Inside a robot's wrist a drive turns through 90 degrees with a 3:1 reduction. The pinion has 12 teeth of module 2, 9 mm wide, shifted +0.25. All distances here are from the point where the two axes cross, along this wheel's axis. The wheel sits on a 12.01 mm shaft that ends at 12.5 mm and has a 4 x 4 x 10 key. A 2.5 mm shim parts it from a bearing face at 26 mm. A second pinion, 28.2 mm across, turns on the input axis 11 to 21 mm to one side, and must pass in front of the wheel. Peak torque is 9.4 Nm, both ways, in grease. Two go into each arm, 1,200 a year.

What shapes this wheel is the foreign pinion in front of it, which reaches 14.1 mm from the input axis. I recess the face inside the teeth, 49 mm across at the bottom, back to 15.2 mm. The pinion clears it by about 1 mm, and a web of 4.8 mm remains behind.

There are 36 teeth, shifted -0.25 to match the pinion. At a mean radius of 31.7 mm they carry 9.4 / 0.0317 = 300 N. A 24 mm hub at the back meets the shim, whose thickness sets the mesh.

The bore is 11.99 mm, which makes a 0.02 mm press fit, and has a broached keyway. The blank is turned from 16MnCr5, the teeth are milled and case-hardened, and the bore is ground. The wheel is then lapped with its own pinion, and the two stay a pair.

The part in FreeCAD (millimetres):

```python
"""Bevel wheel."""

import math

import FreeCAD as App
import Part
from FreeCAD import Vector


class Round:
    def __init__(self, start, outside, inside=(), edge=0.5):  # steps (diameter, up to z); a pair of diameters is a cone
        self.start, self.outside, self.inside, self.edge = start, outside, inside, edge


class Bevel:
    def __init__(self, module, teeth, mate, face, shift):
        self.module, self.teeth, self.mate, self.face, self.shift = module, teeth, mate, face, shift


class Key:
    def __init__(self, width, height, length, in_shaft, in_hub):
        self.width, self.height, self.length, self.in_shaft, self.in_hub = width, height, length, in_shaft, in_hub


TIGHT = 0.01  # bearing journals and seats, k6 and M7
BEVEL_THINNING = 0.008  # bevel pairs are lapped, and set by shims
KEY_4 = Key(4, 4, 10, 2.5, 1.8)


def polar(radius, angle, centre=(0, 0)):
    return centre[0] + radius * math.cos(math.radians(angle)), centre[1] + radius * math.sin(math.radians(angle))


BEVEL_WHEEL = Bevel(2, 36, 12, 9, -0.25)


def half_section(points):
    """The face in the XZ plane through points (radius, z)."""
    return Part.Face(Part.makePolygon([Vector(r, 0, z) for r, z in points + points[:1]]))


def lathe_points(shape):
    """The half section (radius, z) of a turned piece, with a lead-in on every outer corner."""
    def side(steps):
        z, points = shape.start, []
        for d, end in steps:
            first, last = d if isinstance(d, tuple) else (d, d)
            points += [(first / 2, z), (last / 2, end)]
            z = end
        return points
    raw = side(shape.outside) + side(shape.inside or [(0, shape.outside[-1][1])])[::-1]
    raw = [Vector(p[0], p[1], 0) for p, q in zip(raw, raw[1:] + raw[:1]) if p != q]
    points = []
    for before, p, after in zip(raw[-1:] + raw[:-1], raw, raw[1:] + raw[:1]):
        a, b = before - p, after - p
        size = min(shape.edge, 0.4 * a.Length, 0.4 * b.Length)
        square = p.x > 0 and b.cross(a).z > 0 and abs(a.dot(b)) < 1e-6
        if square and abs(a.x + b.x) < 0.8:  # a low step is a ramp
            points.append(p + Vector(0, math.copysign(min(1, 0.4 * abs(a.y + b.y)), a.y + b.y), 0))
        else:
            points += [p + a * (size / a.Length), p + b * (size / b.Length)] if square and size > 0.15 else [p]
    return [(p.x, p.y) for p in points]


def section_of(shape):
    return half_section(lathe_points(shape))


def half_tooth(module, teeth, shift, thinner, radius):
    """Half the angle that a 20 degree involute tooth takes up at a radius."""
    pressure = math.radians(20)
    roll = math.acos(min(1, module * teeth / 2 * math.cos(pressure) / radius))
    return math.degrees((math.pi / 2 + 2 * shift * math.tan(pressure) - thinner / module) / teeth + math.tan(pressure) - pressure - math.tan(roll) + roll)


def keyway(key, diameter, start, end):
    return Part.makeBox(diameter / 2 + key.in_hub, key.width, end - start, Vector(0, -key.width / 2, start))


def bevel_point(gear, height, size=1.0, beside=0.0):
    """A point that stands so high above the pitch cone at the large end, scaled toward the apex at the origin."""
    cone = math.atan2(gear.teeth, gear.mate)
    return Vector(gear.module * gear.teeth / 2 + height * math.cos(cone), beside, height * math.sin(cone) - gear.module * gear.mate / 2) * size


def bevel_heights(gear):
    """Root and tip above the pitch cone, and the scale of the small end."""
    return gear.module * (gear.shift - 1.05), gear.module * (gear.shift + 0.85), 1 - 2 * gear.face / (gear.module * math.hypot(gear.teeth, gear.mate))


def bevel_flank(gear, count=6):
    """Points (height, half width) up one side of a tooth gap at the large end."""
    teeth = gear.teeth / math.cos(math.atan2(gear.teeth, gear.mate))
    pitch, (root, top, _) = gear.module * teeth / 2, bevel_heights(gear)
    radii = [pitch + root + (top + 0.5 - root) * k / (count - 1) for k in range(count)]
    return [(u - pitch, v) for u, v in (polar(r, 180 / teeth - half_tooth(gear.module, teeth, gear.shift, BEVEL_THINNING, r)) for r in radii)]


def bevel_blank(gear, start, stem, back, inside=()):
    """A turned bevel blank: the stem's steps, a back of that diameter, the back cone and the face cone."""
    root, top, small = bevel_heights(gear)
    heel, crown, toe = bevel_point(gear, root - 0.5), bevel_point(gear, top), bevel_point(gear, top, small)
    rim = [((back, 2 * heel.x), heel.z), ((2 * heel.x, 2 * crown.x), crown.z), ((2 * crown.x, 2 * toe.x), toe.z)]
    return Round(start, stem + rim, [(d, min(z, toe.z)) for d, z in inside], 0.3)


def spline(points):
    curve = Part.BSplineCurve()
    curve.interpolate(points)
    return curve.toShape()


def cut_bevel_teeth(blank, gear):
    flank, sections = bevel_flank(gear), []
    for size in (1.08, bevel_heights(gear)[2] - 0.14):
        left, right = ([bevel_point(gear, h, size, side * w) for h, w in flank] for side in (1, -1))
        sections.append(Part.Wire([spline(left), Part.makeLine(left[-1], right[-1]), spline(right[::-1]), Part.makeLine(right[0], left[0])]))
    cutter = Part.makeLoft(sections, True, True)
    return blank.cut([cutter.rotated(Vector(0, 0, 0), Vector(0, 0, 1), 360 * (k + 0.5) / gear.teeth) for k in range(gear.teeth)])


BEVEL_WHEEL_BLANK = bevel_blank(BEVEL_WHEEL, -23.5, [(24, -20)], 58, [(12 - TIGHT, -15.2), ((49, 53), 0)])

# the seam of the turned faces lies in a tooth gap
section = section_of(BEVEL_WHEEL_BLANK).rotated(Vector(0, 0, 0), Vector(0, 0, 1), 180 / BEVEL_WHEEL.teeth)
wheel = section.revolve(Vector(0, 0, 0), Vector(0, 0, 1), 360)
wheel = wheel.cut(keyway(KEY_4, 12, BEVEL_WHEEL_BLANK.start, 0))
wheel = cut_bevel_teeth(wheel, BEVEL_WHEEL)

result = wheel
Part.show(result)
```
